- Locks two camera barrels into the nose of a small quadcopter, from below. 200,000 a year.
- Datum: centreline, nose -y, z up from the feet; mm.
- Frame: two screw bosses at (±6.6, -28.8) and two side cheeks beyond x = ±17.5 all end at z = 26. Screws are 1.7. Two more bosses, 3.8 across, at (±15.6, -25.2) reach down to z = 23.5.
- Barrels: each has a tongue, x = 10 to 16, with its underside at z = 28.1. Behind it a key with its front face at y = -30.4 must not move forward. The barrel's body, x = 10 to 17.2, reaches back to y = -33.0 and down to z = 23.2.
- Camera head: turns about y = -43.3, z = 30.5, radius 9.3 at the back. Its gear teeth, 2.4 wide at x = -6.2, reach y = -31.3.
- A flat cable 6 wide leaves at the centre.
- A 4 mm screwdriver must pass at (±10.7, -26.6).
- Hide the inside behind the head on the +x side, up to the shell at z = 44.8.
- Front ducts: centres (±48.5, -38), radius about 30 at this height.
- Load: 15 mN m at the tilt stops, about 1.3 N on a tongue.

The bracket bears upward on the tongues and blocks the keys, and two screws hold it. The loads are small, so a 1 mm ABS plate is enough. It lies against the bosses at z = 26.

On each side a block rises 2.1 mm to the tongue's underside. Its rear face stands 0.05 mm ahead of the key, so the barrel cannot slide out forward. One piece thus locks both barrels.

On the +x side a screen, 6.3 mm wide, stands behind the head and ends 0.3 mm below the shell. It starts at x = 3.5, beside the cable. On the other side the plate is cut away for the gear teeth, with 0.4 mm of room behind their tips.

The rear edge is relieved for the screwdriver. Beyond x = ±10 it runs at y = -27.3 and clears the two longer bosses by 0.2 mm. At y = -27.1 it would clear them by less than 0.01 mm, and moulded parts might foul there. Ears run forward under the cheeks and are cut back round the ducts. Blocks and screen all rise from the flat plate, so the mould needs no slide.

CAD program (CadQuery, mm):

```python
"""Camera bracket."""

import cadquery as cq

WALL = 1.0  # thickness of the plate
RIB_DRAFT = 0.6
CLEAR_D = 2.1
DRIVER_D = 4
FRONT = (48.5, -38)
DUCT_Z, DECK_Z, DECK_T = 23.5, 34, 1.1
FLARE = [(28.6, DUCT_Z), (31, 27.4), (33.2, 31.6)]
CHEEK_X = 17.5
CHEEK_Z = 26
CHIN_Z = 44.8
FRONT_SCREW = (10.7, -26.6)
PIVOT = (0, -43.3, 30.5)
FLEX_W = 6
BARREL_X = 10
TONGUE_END = 14.3
KEY_T = 1.4
TRACK_OUT = 1.3
GROOVE_FLOOR = CHEEK_X - TRACK_OUT - 0.1 - BARREL_X
TONGUE_HALF = DECK_Z - DECK_T - PIVOT[2]
BRACKET_SCREW, BRACKET_WALL_Y, BRACKET_END, EAR_X, EAR_Y = (6.6, -28.8), -33.75, -26.7, 17.3, -50.8
GEAR_M = 0.6
SECTOR_TEETH = 38
GEAR_X = -6.2
SECTOR_W = 2.4
SECTOR_REACH = PIVOT[1] + GEAR_M * (SECTOR_TEETH / 2 + 1) + 0.4  # the plate is cut back to here for the teeth


def block(x0, x1, y0, y1, z0, z1):
    """A block with these sides."""
    return cq.Workplane("XY", origin=(x0, y0, z0)).box(x1 - x0, y1 - y0, z1 - z0, centered=False)


floor, top = CHEEK_Z - WALL, CHIN_Z - 0.3
plane = cq.Workplane("XY", origin=(0, 0, floor))

bracket = (
    plane.polyline([
        (0, BRACKET_WALL_Y), (BARREL_X - 0.2, BRACKET_WALL_Y), (BARREL_X - 0.2, BRACKET_WALL_Y + 0.9),
        (EAR_X, BRACKET_WALL_Y + 0.9), (EAR_X, EAR_Y), (26, EAR_Y),
        (26, BRACKET_END - 0.6), (BARREL_X, BRACKET_END - 0.6), (BARREL_X - 1, BRACKET_END), (0, BRACKET_END),
    ])  # the outer rear edge clears the two longer bosses
    .close()
    .extrude(WALL)
    .cut(plane.moveTo(*BRACKET_SCREW).circle(CLEAR_D / 2).extrude(WALL))
    .cut(plane.moveTo(*FRONT_SCREW).circle(DRIVER_D / 2).extrude(WALL))
)

# clears the duct's flare
flare = cq.Solid.makeCone(FLARE[1][0] - 1.2, FLARE[1][0] - 0.75, WALL, pnt=cq.Vector(*FRONT, floor))
bracket = bracket.cut(cq.Workplane(obj=flare))

# bears on the barrel's tongue and locks its key
bracket = bracket.union(
    block(BARREL_X - 1.1, BARREL_X + GROOVE_FLOOR, BRACKET_WALL_Y + 1.1, PIVOT[1] + TONGUE_END - KEY_T - 0.05, CHEEK_Z, PIVOT[2] - TONGUE_HALF)
)
bracket = bracket.mirror("YZ", union=True)

# screen behind the head, beside the flat cable
screen = (
    cq.Workplane("XY", origin=(FLEX_W / 2 + 0.5, BRACKET_WALL_Y, CHEEK_Z))
    .rect(BARREL_X - 0.7 - FLEX_W / 2, 1.4, centered=False)
    .extrude(top - CHEEK_Z, taper=RIB_DRAFT)
)
bracket = bracket.union(screen)

# room for the head's teeth
bracket = bracket.cut(
    block(GEAR_X - SECTOR_W / 2 - 0.6, GEAR_X + SECTOR_W / 2 + 0.6, BRACKET_WALL_Y, SECTOR_REACH, floor, CHEEK_Z)
)

result = bracket
```
